A diving scooter's battery slides forward on to this fixed connector body, which carries 54 A at 30 m depth. From the front face of the battery plug's flange, the plug's nose reaches 12.5 mm forward. It is 19.6 mm across, with 2 mm O-rings in grooves of 17 mm root diameter centred at 5.5 and 9.5 mm. It has two sockets for 4 mm pins, 4 mm either side of the middle, and a 3.7 mm keyhole, 10.5 mm deep, 5.2 mm above it. The body drops from above into two grooves of a bulkhead, 3.1 mm wide, 6.1 to 9.2 mm ahead of the flange and 34.7 mm apart over their bottoms. Between them the bulkhead has a notch, open above, with a round bottom of 12.6 mm radius about the plug's axis. A deck lies 30 mm above that axis. It must follow a plug turned by up to 2.5°. It holds two bought pins, 11 mm long on 6 mm bodies of 9 mm length, two 3 mm leads on each, and a 4 × 6 mm check valve for trapped air, which opens at 0.1 bar. 4,000 a year.

It sits in water and carries 54 A, so I use flame-retardant, glass-filled PBT, which hardly swells and keeps the bore true.

The bore starts at 21.6 mm, to lead the O-rings in, and narrows to about 20.1 mm where they seal. That squeezes them by 20 to 23 per cent. With the plug home the bore stays dry, and 0.3 MPa on its 3 mm floor, 20 mm across, gives about 2.5 MPa before holes.

The 25 mm sleeve rests in the bulkhead's notch, under the deck. The 34 mm plate stands in the grooves, which hold it fore and aft. Its edges fall away by 2.5° above and below the axis, so the body can turn to meet the plug.

The pins stand on an 8 mm boss. A 3 mm key beside them reaches 1 mm further, so a plug the wrong way round stops before it touches them. The valve sits low in the floor. Its hole ends 1.9 mm above the bore's lowest line, so a little water can stay there: wipe the bore dry before the battery goes in. Behind, a cup 6 mm deep takes resin, which seals pins and leads.

The part in FreeCAD (millimetres):

```python
"""Battery socket. The sleeve that takes the plug, on a plate that slides into the bulkhead's grooves. z forward from the plate's rear face, which is 6.35 mm ahead of the front face of the plug's flange; y up.
BULKHEAD_Y, KEY_TIP, SOCKET_FROM, SOCKET_FLOOR, SOCKET_REAR and PIN_SHOULDER are places along the scooter, counted aft, with that flange face at -100. DECK_Z and PLUG_Z are heights in the scooter."""

import math
import FreeCAD as App
import Part
from FreeCAD import Vector

SIDES = (-1, 1)
UPWARD = Vector(0, 0, 1)
DOWNWARD = Vector(0, 0, -1)
WALL = 2.5
DRAFT = 1.0
PLAY = 0.25  # between mouldings that pass each other
DECK_Z = 110
BULKHEAD_Y = -104
PLUG_Z = 80
PLUG_BORE = 20
CONTACT_X = 4
PIN_D = 4
CONTACT_HOLE_D = 6.1
KEY_Y = 5.2
KEY_D = 3
KEY_TIP = -103
BLEED_Y, BLEED_D, BLEED_L, BLEED_BORE = -6.8, 4, 6, 2.4  # the check valve in the socket's floor
SOCKET_D, SOCKET_W, SOCKET_FROM, SOCKET_FLOOR = 25, 34, -101, -122
SOCKET_FOOT, SOCKET_TAPER = 16, 2.5  # its plate's edges fall away by this angle, so that it can turn 2.5 degrees to meet the plug
SOCKET_REAR, SOCKET_WEB, CUP_DEPTH = BULKHEAD_Y - WALL + 0.15, 3, 6
SOCKET_DEPTH, PIN_BOSS_H, PIN_SHOULDER = SOCKET_REAR - SOCKET_FLOOR, 8, SOCKET_FLOOR + 7


def tan(degrees):
    return math.tan(math.radians(degrees))


def peg(tip, toward, d, length, draft=DRAFT):
    """A round boss, pin or hole, d across at its tip, that widens toward its root."""
    return Part.makeCone(d / 2, d / 2 + length * tan(draft), length, Vector(*tip), toward)


def outline(corners, z, less=0):
    """A convex outline at height z, drawn in by less. Each corner is (x, y, radius), counterclockwise."""
    points = [Vector(x, y, z) for x, y, radius in corners]
    inward = [Vector(a.y - b.y, b.x - a.x, 0).normalize() for a, b in zip(points, points[1:] + points[:1])]
    bends = []
    for i, point in enumerate(points):
        before, after = inward[i - 1], inward[i]
        reach = max(corners[i][2], less)
        radius = reach - less
        centre = point + (before + after) * (reach / (1 + before.dot(after)))
        if radius > 1e-6:
            middle = (before + after).normalize()
            bends.append([centre - n * radius for n in (before, middle, after)])
        else:
            bends.append([centre])
    edges = []
    for bend, following in zip(bends, bends[1:] + bends[:1]):
        if len(bend) == 3:
            edges.append(Part.Arc(*bend).toShape())
        edges.append(Part.LineSegment(bend[-1], following[0]).toShape())
    return Part.Wire(edges)


def raised(corners, z, height, draft=DRAFT):
    """An outline raised from z, or lowered if the height is negative; it narrows by the draft."""
    return Part.makeLoft([outline(corners, z), outline(corners, z + height, abs(height) * tan(draft))], True, True)


def pad(z, y, width, length, radius, height, draft=DRAFT):
    """A rounded rectangle, centred on (0, y), raised from z."""
    corners = [(i * width / 2, y + j * length / 2, radius) for i, j in ((1, -1), (1, 1), (-1, 1), (-1, -1))]
    return raised(corners, z, height, draft)


def turned(*corners):
    """A solid of revolution about z, from (r, z) corners."""
    points = [Vector(r, 0, z) for r, z in corners]
    return Part.Face(Part.makePolygon(points + points[:1])).revolve(Vector(0, 0, 0), Vector(0, 0, 1), 360)


def potting_cup():
    """The cup behind the pins, round their leads; the check valve's boss stands in it."""
    floor = SOCKET_DEPTH + SOCKET_WEB
    return peg((0, 0, floor), UPWARD, PLUG_BORE, CUP_DEPTH).cut(pad(floor, BLEED_Y - 1.5, BLEED_D + 2.6, BLEED_D + 5.6, BLEED_D / 2 + 1.2, CUP_DEPTH + 1))


mouth, end = SOCKET_REAR - SOCKET_FROM, SOCKET_DEPTH + SOCKET_WEB + CUP_DEPTH
top, slope = DECK_Z - PLAY - PLUG_Z, tan(SOCKET_TAPER)
corners = [(SOCKET_W / 2 - SOCKET_FOOT * slope, -SOCKET_FOOT, 2), (SOCKET_W / 2, 0, 0), (SOCKET_W / 2 - top * slope, top - (SOCKET_W / 2 - 3) * slope, 2), (3, top, 0)]
plate = raised(corners + [(-x, y, radius) for x, y, radius in corners[::-1]], 0, WALL)
socket = plate.fuse(turned((0, mouth), (SOCKET_D / 2 - 0.1, mouth), (SOCKET_D / 2, 0), (SOCKET_D / 2, WALL), (SOCKET_D / 2 - 0.3, end), (0, end))).removeSplitter()
socket = socket.cut(turned((0, mouth), (PLUG_BORE / 2 + 0.8, mouth), (PLUG_BORE / 2 + 0.12, mouth + 1.8), (PLUG_BORE / 2 - 0.08, SOCKET_DEPTH), (0, SOCKET_DEPTH)))
# the pins stand on a boss, beside a key that meets the plug before they do
socket = socket.fuse(pad(SOCKET_DEPTH, 0, 2 * CONTACT_X + CONTACT_HOLE_D + 2.7, CONTACT_HOLE_D + 2.7, CONTACT_HOLE_D / 2 + 1.3, -PIN_BOSS_H, 0.6))
socket = socket.fuse(peg((0, KEY_Y, SOCKET_REAR - KEY_TIP), UPWARD, KEY_D, KEY_TIP - SOCKET_FLOOR, 0.6)).removeSplitter()
# the check valve's seat, low in the floor: the plug drives air and water out through it, and the valve's 0.1 bar pushes the plug back by about 3 N
for way, d, length in ((UPWARD, BLEED_D + 0.05, BLEED_L), (DOWNWARD, BLEED_BORE, SOCKET_WEB + 0.5)):
    socket = socket.cut(peg((0, BLEED_Y, end - BLEED_L), way, d, length, 0.6))
shoulder = SOCKET_REAR - PIN_SHOULDER
socket = socket.cut(potting_cup())
for side in SIDES:
    for way, d, length in ((UPWARD, CONTACT_HOLE_D, 12), (DOWNWARD, PIN_D + 0.2, 2)):
        socket = socket.cut(peg((side * CONTACT_X, 0, shoulder), way, d, length, 0.6))

result = socket.removeSplitter()
Part.show(result)
```
